A laser range finder spins at 300 rpm in a robot vacuum's turret and needs a cover that keeps fingers and fluff off it but leaves its view free. From the spin axis and the rotor's deck: the deck is 55 mm across with a spigot of 51.4 mm, 1.2 mm high; the finder's body is 10.4 mm high and 34 mm wide, and reaches from 12 mm ahead of the axis to 14 mm behind it, and its two 7 mm lenses look forward 6.2 mm above the deck, 11 mm to each side, their fronts 20.5 mm ahead of the axis; its ears, 1.6 mm thick, have screw holes 20.5 mm to each side, open from below to 2.2 mm thread-forming screws that reach 6.1 mm past the ears. A fixed roof lies 14 mm above the deck, posts come within 29.8 mm of the axis, and 300,000 are needed a year.

A round cap is the safest shape to spin beside fixed posts. At 55 mm across it clears them by 2.3 mm, and at 12.5 mm high it stays 1.5 mm under the roof. Inside, its 1.4 mm top leaves 0.7 mm over the finder.

It is moulded in ABS with walls of about 1.6 mm. The first 1.3 mm of the bore is straight, at 51.8 mm, and centres on the spigot.

The window spans 70° and is 7.2 mm high, just over the lenses' 7 mm. At the wall's inner face a lens's outer edge lies at 34° from straight ahead, so 35° a side clears it, by 0.3 mm. The rim below the window stays closed, which keeps the cap round. One slide forms the opening.

Two bosses come down from the top onto the finder's ears. The screws from below then clamp rotor, finder and hood together, and none shows outside.

CAD program (CadQuery, mm):

```python
"""Lidar hood, drawn upside down about the spin axis: the rotor's deck lies at z = 16, the hood's top at z = 3.5, and the finder looks toward -y."""

import math
import cadquery as cq

DRAFT = 0.6
THIN_BLEND = 0.8
SMALL_PILOT = 1.75
SIDES = (1, -1)  # right, left


def both(*points):
    """Each point on the right, then its twin on the left."""
    return [(side * x, y) for x, y in points for side in SIDES]


def polar(radius, angle):
    return radius * math.cos(math.radians(angle)), radius * math.sin(math.radians(angle))


HEAD_D, HEAD_Z = 55, (3.5, 16)
FINDER_Z = 9.8
EYE_H = 7.2
FINDER_SCREWS = both((20.5, 0))


def cone(at, d, z0, z1, draft=DRAFT):
    high = abs(z1 - z0)
    tip = d / 2 - high * math.tan(math.radians(draft))
    return cq.Workplane(obj=cq.Solid.makeCone(d / 2, tip, high, cq.Vector(*at, z0), cq.Vector(0, 0, z1 - z0)))


def pilot(at, d, z0, z1):
    """Cored hole, true at its mouth at z0."""
    return cone(at, d, z0, z1, DRAFT)


ORIGIN = (0, 0)


def hood_window():
    sector = [polar(r, angle - 90) for r, angle in ((20, -35), (20, 35), (HEAD_D, 35), (HEAD_D, -35))]
    return cq.Workplane("XY", origin=(0, 0, FINDER_Z)).polyline(sector).close().extrude(EYE_H / 2, both=True)


top, deck = HEAD_Z
mouth = cq.Workplane("XY", origin=(0, 0, deck - 1.3)).circle((HEAD_D - 3.2) / 2).extrude(1.3)
cavity = cone(ORIGIN, HEAD_D - 3.2, deck - 1.3, top + 1.4, 1.2).faces("<Z").edges().fillet(THIN_BLEND)

hood = (
    cone(ORIGIN, HEAD_D, deck, top, 1)
    .faces("<Z").edges().fillet(1.2)
    .cut(mouth)
    .cut(cavity)
    .cut(hood_window())
)
for at in FINDER_SCREWS:  # two screws draw hood and range finder to the rotor
    hood = hood.union(cone(at, 4.8, top + 1.4, deck - 1.6, 1))
    hood = hood.cut(pilot(at, SMALL_PILOT, deck - 1.6, top + 1.6))

result = hood
```
